At each end of a magnet rotor we want a plate that closes the core and stops the magnets from creeping out lengthwise. Two per motor make 10,000 a year.

The plate sits on a shaft ground to 50.04 mm and must stay put by itself; bonding to the core is allowed as well. At the front there is exactly 2.0 mm between the shaft's collar and the core. At the rear a brake begins 2.5 mm from the core.

The core is 108 mm in diameter. The magnets lie on it, 4 mm thick, so they fill the ring from 108 to 116 mm. They are magnetised radially, and their ends stop 0.15 mm short of the plate. A stator bore of 118 mm surrounds everything. Speed is 3000 rpm, and the rotor can get as hot as 120 °C.

The plate lies only 0.15 mm from the ends of the magnets, so ordinary steel would bridge neighbouring poles and short some of their flux. Stainless 304 is practically non-magnetic and needs no coating.

It is a plain flat ring, 2 mm thick to fill the space at the collar, which leaves 0.5 mm to the brake at the rear. The same plate serves both ends. A compound die cuts bore and rim in one stroke, so they are concentric, and tumbling removes the burr.

The rim is 114 mm across. It covers 3 of the magnets' 4 mm, enough to stop them, yet stays 1 mm below their outer surface and 2 mm clear of the stator bore.

The bore is ground to 50.00 mm after stamping. That gives 0.04 mm of interference on the shaft; a stamped edge alone would not hold such a fit.

The model, in build123d:

```python
"""End plate."""

from build123d import *

PLATE_D, PLATE_T = 114, 2
CORE_SEAT = 50


def outline(corners, plane=Plane.XY):
    """A polygon; a third number rounds that corner."""
    with BuildSketch(plane) as sketch:
        with BuildLine():
            Polyline(*[c[:2] for c in corners], close=True)
        make_face()
        for c in corners:
            if len(c) > 2:
                fillet(sketch.vertices().sort_by_distance((*c[:2], 0))[0], c[2])
    return sketch.sketch


def half_section(*corners):
    """(radius, z) corners, to be revolved about Z."""
    return outline(corners, Plane.XZ)


def ring_section(bore, d, z0, z1, edge=0):
    a, b = bore / 2, d / 2
    z0, z1 = sorted((z0, z1))
    if not edge:
        return half_section((a, z0), (b, z0), (b, z1), (a, z1))
    return half_section((a, z0 + edge), (a + edge, z0), (b - edge, z0), (b, z0 + edge), (b, z1 - edge), (b - edge, z1), (a + edge, z1), (a, z1 - edge))


with BuildPart() as plate:
    revolve(ring_section(CORE_SEAT, PLATE_D, 0, PLATE_T), Axis.Z)

result = plate.part
```
